- Side cover for the board bay of a small quadcopter. It keeps grass out, lets air in, and comes off by hand to reach a USB socket.
- Datum: craft's centre, x outward, y rearward, z up from the floor, mm.
- Round posts, 3.5 diameter, at (12, -26.6) and (9.1, 18.4), z 0 to 23.
- Deck at z 23 to 25, edge at x 12.9 to 14.5. Two pointed ears at y ±14 reach x 17.9.
- A 15 mm strap passes beside the deck at y 0.
- The battery may overhang from y -11 to 44, with its underside at z 26.5.
- Boards up to 36 square, centred on y -1.5.
- Three motor wires cross the floor's edge at each of (19.5, ±9.5). Nuts 4.6 wide and 1.3 high stand at (17.5, ±17.5).
- Propeller discs, 88.9 diameter, centred on (62.2, ±62.2).
- Crashes and vibration; 400 a year.

The cover combines a curved shell, a scoop, vents and clips. At 400 a year that suits sintered PA12, which needs no mould and no supports.

It must come off by hand, so it has two clips that open toward the craft. Their jaws are 0.8 mm thick, with a 2.8 mm mouth for a 3.5 mm post. A slit behind each seat makes the jaws long enough to spring. The rear clip starts 15 mm above the floor, because lower down it would meet the edge of a 36 mm board.

The clips also place the cover fore and aft. Pockets take the deck's ears with about 0.5 mm of play that way. If a crash shifts the cover further, the ears' flanks, at 48° to x, also push it outward, and only the grip of the clips keeps it on. The pockets' tops end at z = 26.4 mm, just under the battery. A notch between them leaves 16 x 3 mm for the strap.

The shell is 1.3 mm thick. Air enters by the front scoop, whose floor ends ahead of the board's corner, and leaves by three vents and the open tail. A skirt reaches out to about 35 mm over the motor wires, with ports 5.5 mm wide beneath it.

CAD program (build123d, mm):

```python
"""Left fairing. Clips onto the two inner posts from the side, and pulls off by hand to reach the boards and their USB socket.

Here z = 0 is the ground under the standing craft; the floor, from which the brief measures z, is at z = 11.
"""

import math
from build123d import *

CAP_HEAD = 2  # the frame stands on the heads of its arm screws
BOTTOM_T = 2.5
ARM_T = 3.5
MIDDLE_T = 3
TOP_T = 2
POST_L = 23
BOTTOM_Z = CAP_HEAD
ARM_Z = BOTTOM_Z + BOTTOM_T
MIDDLE_Z = ARM_Z + ARM_T
FLOOR_Z = MIDDLE_Z + MIDDLE_T
TOP_Z = FLOOR_Z + POST_L
DECK_Z = TOP_Z + TOP_T
LEAD_IN = 0.4  # at the mouths of the jaws
PRESS_NUT_D, PRESS_NUT_H = 4.6, 1.3
FRONT_POST = (12, -26.6)
MID_POST = (9.1, 18.4)
POST_D = 3.5
JAW_BORE, JAW_MOUTH, JAW_T = POST_D - 0.08, POST_D - 0.7, 0.8  # sprung jaws that grip a post
OUTER_BOLT = 17.5
WAIST_HALF = 19.5
DECK_HALF, DECK_SHOULDER = 13.3, 14.5
EAR_X, EAR_Y, EAR_HALF = 18.2, 14, 5.4  # four pointed ears that lie in the tabs of the fairings
FAIRING_WALL, FAIRING_INNER, FAIRING_LAND = 1.3, DECK_SHOULDER + 0.35, 0.9
BELLY_Z, CREASE_BAND = 22, 1.5  # the widest line; the upright band under the crease
CREASE_ROUND, RIM_ROUND, VENT_BREAK = 0.8, 0.5, 0.2  # edges of the creases, of front rim and scoop, and of the vents
FRONT_RIM_Y = -31  # solid ahead of this
FAIRING_ROWS = [  # y, height of the upper edge, x and z of the crease, x of the belly, x at the floor
    (-38, 37.8, 16.3, 31.8, 16.5, 16.3),
    (-26, 37.7, 18.2, 32.2, 18.8, 17.6),
    (-13, 36.5, 19.8, 32.7, 21.3, 19.0),
    (0, 36.0, 20.4, 33.0, 22.3, 19.6),
    (13, 36.3, 20.2, 33.3, 22.2, 19.5),
    (26, 36.9, 19.4, 33.2, 21.2, 18.8),
    (38, 37.0, 18.1, 32.6, 19.6, 17.6)]
FAIRING_FOOT_Y = -32.9
FAIRING_SIDE = [  # y, z, corner radius
    (FAIRING_FOOT_Y, FLOOR_Z, 0), (33, FLOOR_Z, 1), (36.6, 13, 3), (36.6, 27, 20), (35, 32.6, 2), (27.6, 38.4, 0),
    (-29, 38.4, 0), (-35.6, 36.4, 4), (-34.8, 31, 8), (FAIRING_FOOT_Y, 26.5, 8)]
SCOOP_SIDE = [(-38, 14.3, 0), (-12.2, 15.7, 3), (-12.2, 26.1, 3), (-38, 26.7, 0)]  # y, z, corner radius; it flares toward the nose
SCOOP_MOUTH, SCOOP_T = (16, FAIRING_FOOT_Y), 1.1  # x and y where its floor starts to rise, and that floor's thickness
SCOOP_END = (17.6, -20.2)
VENT_AT, VENT_STEP, VENT_COUNT = (10.9, 23.9), (4.1, 0.4), 3
VENT_L, VENT_W, VENT_SLANT, VENT_BOW = 8.4, 1.4, 24, 0.4
POINT_FOOT, POINT_TOP, POINT_ROUND = 32.5, DECK_Z + 1.4, 0.8  # the pointed tabs
STRAP_SLOT_L, STRAP_SLOT_W, STRAP_SLOT_CORNER = 16, 3, 1  # beside the deck, between the tabs, for a 15 mm battery strap
POINT_WALL, EAR_PLAY = 1.4, 0.45  # along x
SKIRT_OUTLINE = [
    (FAIRING_INNER, FAIRING_FOOT_Y, 0), (18.3, FAIRING_FOOT_Y, 0.8), (24, -15, 25), (35, -3.6, 1.5),
    (30, 20.4, 1.5), (27.6, 23.2, 2), (22.4, 26, 3), (20.4, 29.5, 1), (FAIRING_INNER, 29.5, 0)]
SKIRT_SECTION = [(18.5, 2.7), (27, 1.8), (36, 1.4)]  # x and thickness at root, middle and tip
SKIRT_ROUND = 0.5
FRONT_CLIP_Z = 19
MID_CLIP_Z, MID_WEB_Z = 26, 30
CLIP_TOP = TOP_Z - 0.2  # clips and ear pockets slide in under the deck
CLIP_SLIT_W, CLIP_SLIT_L = 0.8, 3.7  # from the post's axis into the web, so that the jaws are long enough to spring
WEB_T = CLIP_SLIT_W + 2 * JAW_T
WIRE_PORT_Y, WIRE_PORT_W, WIRE_PORT_H, WIRE_PORT_END = 9.5, 5.5, 1.8, 23.5  # three motor wires enter under the skirt
NUT_RELIEF_D, NUT_RELIEF_H = PRESS_NUT_D + 0.6, PRESS_NUT_H + 0.3


def rounded(corners):
    """A face through corners (x, y, radius)."""
    with BuildSketch(mode=Mode.PRIVATE) as sketch:
        with BuildLine():
            Polyline([c[:2] for c in corners], close=True)
        make_face()
        for x, y, radius in corners:
            if radius:
                fillet(sketch.vertices().sort_by_distance((x, y, 0))[0], radius)
    face = sketch.face()
    return face if face.normal_at().Z > 0 else -face


def clip_gap():
    """The room between the jaws of a clip that opens toward -x: flared mouth, seat and slit."""
    throat = math.sqrt(JAW_BORE**2 - JAW_MOUTH**2) / 2 + LEAD_IN / 2
    with BuildSketch(mode=Mode.PRIVATE) as gap:
        Circle(JAW_BORE / 2)
        Polygon((0, JAW_MOUTH / 2), (-throat, JAW_MOUTH / 2), (-throat - POST_D, JAW_MOUTH / 2 + POST_D / 2),
                (-throat - POST_D, -JAW_MOUTH / 2 - POST_D / 2), (-throat, -JAW_MOUTH / 2), (0, -JAW_MOUTH / 2), align=None)
        with Locations((CLIP_SLIT_L / 2, 0)):
            SlotOverall(CLIP_SLIT_L, CLIP_SLIT_W)
    return gap.face()


def fairing_hull(wall=0):
    """The fairing's outer body: a flat shoulder above a crease and a round belly below. With wall, the room inside it."""
    with BuildPart(mode=Mode.PRIVATE) as hull:
        for y, top, crease_x, crease_z, belly_x, floor_x in FAIRING_ROWS:
            edge, crease = Vector(FAIRING_INNER + FAIRING_LAND, top), Vector(crease_x, crease_z)
            belly_top = Vector(crease_x - wall, crease_z - CREASE_BAND - wall / 3)
            floor, back = Vector(floor_x - wall, FLOOR_Z - 1 - wall / 2), FAIRING_INNER - 5 * wall
            if wall:
                along = (edge - crease).normalized()
                inward = Vector(-along.Y, along.X) * wall
                edge, crease = edge + inward + along * wall, crease - Vector(wall, wall / 2)
            with BuildSketch(Plane.XZ.offset(-y * (1 + wall / 100))):
                with BuildLine():
                    ThreePointArc(floor, (belly_x - wall, BELLY_Z), belly_top)
                    Polyline(belly_top, crease, edge, (back, edge.Y), (back, floor.Y), floor)
                make_face()
        loft()
    return hull.part


def ear(y, grow):
    """The plan of one of the deck's ears, with its point moved out by grow."""
    half = EAR_HALF * (EAR_X + grow - FAIRING_INNER) / (EAR_X - DECK_HALF)
    return [(FAIRING_INNER, y - half), (EAR_X + grow, y), (FAIRING_INNER, y + half)]


def beyond_scoop_floor(depth, end):
    """In plan, all that lies outside a line at that depth under the scoop's floor, from the nose back to y = end."""
    (mouth_x, mouth_y), (end_x, end_y) = SCOOP_MOUTH, SCOOP_END
    front, far = SCOOP_SIDE[0][0], SKIRT_SECTION[-1][0]
    rise = (end_x - mouth_x) / (end_y - mouth_y)
    return rounded([(mouth_x - depth, front, 0), (far, front, 0), (far, end, 0), (mouth_x - depth + rise * (end - mouth_y), end, 0),
                    (mouth_x - depth, mouth_y, 0)])


outside, skin_x, scoop_top = 40, FAIRING_INNER + FAIRING_LAND / 4, SCOOP_SIDE[-1][1]
widest = (max(row[4] for row in FAIRING_ROWS), 0, BELLY_Z)
clips = ((FRONT_POST, FRONT_CLIP_Z, FRONT_CLIP_Z), (MID_POST, MID_CLIP_Z, MID_WEB_Z))
with BuildPart() as scoop:
    with BuildSketch(Plane.YZ):
        add(rounded(SCOOP_SIDE))
    extrude(amount=outside)
    with BuildSketch():
        add(beyond_scoop_floor(0, 0))
    extrude(amount=outside, mode=Mode.INTERSECT)
    with BuildSketch(Plane.YZ):
        add(rounded(SCOOP_SIDE))
        with Locations((SCOOP_END[1], 0)):
            Rectangle(outside, outside, align=(Align.MIN, Align.MIN), mode=Mode.INTERSECT)
    extrude(amount=outside)

with BuildPart() as room:
    add(fairing_hull(FAIRING_WALL))
    # What stays solid inside the skin: the back of the scoop, the front rim and the webs to the clips
    with BuildSketch():
        add(beyond_scoop_floor(SCOOP_T, SCOOP_END[1]))
    extrude(amount=scoop_top + SCOOP_T, mode=Mode.SUBTRACT)
    with BuildSketch(Plane.YZ):
        with Locations((FRONT_RIM_Y, 0)):
            Rectangle(outside, outside, align=(Align.MAX, Align.MIN))
        for (_, y), _, web_z in clips:
            with Locations((y, web_z)):
                Rectangle(WEB_T, CLIP_TOP - web_z, align=(Align.CENTER, Align.MIN))
    extrude(amount=outside, mode=Mode.SUBTRACT)

root, middle, tip = ((x, FLOOR_Z + thickness) for x, thickness in SKIRT_SECTION)
with BuildPart() as skirt:
    with BuildSketch(Plane.XY.offset(FLOOR_Z)):
        add(rounded(SKIRT_OUTLINE))
    extrude(amount=root[1] - FLOOR_Z)
    with BuildSketch(Plane.XZ):
        with BuildLine():
            ThreePointArc(root, middle, tip)
            Polyline(tip, (tip[0], BELLY_Z), (root[0], BELLY_Z), root)
        make_face()
    extrude(amount=outside, both=True, mode=Mode.SUBTRACT)
    slope = skirt.faces().sort_by(SortBy.AREA)[-2:].filter_by(GeomType.CYLINDER)[0]
    fillet([e for e in slope.edges() if e.center().X > root[0] + SKIRT_ROUND], SKIRT_ROUND)

with BuildPart() as fairing:
    add(fairing_hull())
    fillet([e for e in fairing.edges() if e.length > outside and e.center().X > skin_x and e.center().Z > BELLY_Z], CREASE_ROUND)
    with BuildSketch(Plane.YZ):
        add(rounded(FAIRING_SIDE))
    extrude(amount=outside, mode=Mode.INTERSECT)
    # Scoop and window; their lip and the front rim above it are rounded
    add(scoop.part, mode=Mode.SUBTRACT)
    belly = fairing.faces().sort_by_distance(widest)[0]
    lip = belly.edges().filter_by_position(Axis.Z, SCOOP_SIDE[0][1], scoop_top).filter_by_position(Axis.Y, FRONT_RIM_Y, 0)
    rim = [e for e in fairing.edges() if e.center().Y < FRONT_POST[1] and e.center().Z > scoop_top and e.bounding_box().min.X > skin_x]
    fillet([*lip, *rim], RIM_ROUND)
    add(skirt.part)
    # Pointed tabs round the ears of the deck
    with BuildSketch(Plane.XY.offset(POINT_TOP)) as tabs:
        for y in (-EAR_Y, EAR_Y):
            Polygon(*ear(y, EAR_PLAY + POINT_WALL), align=None)
        fillet(tabs.vertices().group_by(Axis.X)[-1], POINT_ROUND)
    extrude(amount=POINT_FOOT - POINT_TOP)
    add(room.part, mode=Mode.SUBTRACT)
    # Pockets for the ears, and the notch for the battery strap
    with BuildSketch(Plane.XY.offset(CLIP_TOP)):
        for y in (-EAR_Y, EAR_Y):
            Polygon(*ear(y, EAR_PLAY), align=None)
        with Locations((DECK_HALF, 0)):
            RectangleRounded(2 * STRAP_SLOT_W, STRAP_SLOT_L, STRAP_SLOT_CORNER)
    extrude(amount=2 * (POINT_TOP - CLIP_TOP), mode=Mode.SUBTRACT)
    # Vents
    with BuildSketch(Plane.YZ):
        with BuildLine(mode=Mode.PRIVATE) as gill:
            SagittaArc((0, VENT_L / 2), (0, -VENT_L / 2), VENT_BOW)
        with Locations(*[(VENT_AT[0] + k * VENT_STEP[0], VENT_AT[1] + k * VENT_STEP[1]) for k in range(VENT_COUNT)]):
            SlotArc(gill.edge(), VENT_W, rotation=VENT_SLANT)
    extrude(amount=outside, mode=Mode.SUBTRACT)
    chamfer([e for wire in fairing.faces().sort_by_distance(widest)[0].inner_wires() for e in wire.edges()], VENT_BREAK)
    # Clips on the two inner posts
    for (x, y), clip_z, web_z in clips:
        with BuildSketch(Plane.XY.offset(clip_z)):
            with Locations((x, y)):
                Circle(JAW_BORE / 2 + JAW_T)
                Rectangle(FAIRING_INNER - x, WEB_T, align=(Align.MIN, Align.CENTER))
        extrude(amount=CLIP_TOP - clip_z)
        with BuildSketch(Plane.XY.offset(clip_z)):
            with Locations((x, y)):
                add(clip_gap())
        extrude(amount=CLIP_TOP - clip_z, mode=Mode.SUBTRACT)
    # Ways for the motor wires, and room for the outer press nuts
    with BuildSketch(Plane.XZ.offset(WIRE_PORT_Y), Plane.XZ.offset(-WIRE_PORT_Y)):
        Polygon((0, FLOOR_Z), (WIRE_PORT_END, FLOOR_Z), (WAIST_HALF, FLOOR_Z + WIRE_PORT_H), (0, FLOOR_Z + WIRE_PORT_H), align=None)
    extrude(amount=WIRE_PORT_W / 2, both=True, mode=Mode.SUBTRACT)
    with BuildSketch(Plane.XY.offset(FLOOR_Z)):
        for y in (-OUTER_BOLT, OUTER_BOLT):
            SlotCenterPoint((FAIRING_INNER, y), (OUTER_BOLT, y), NUT_RELIEF_D)
    extrude(amount=NUT_RELIEF_H, mode=Mode.SUBTRACT)

result = fairing.part
```
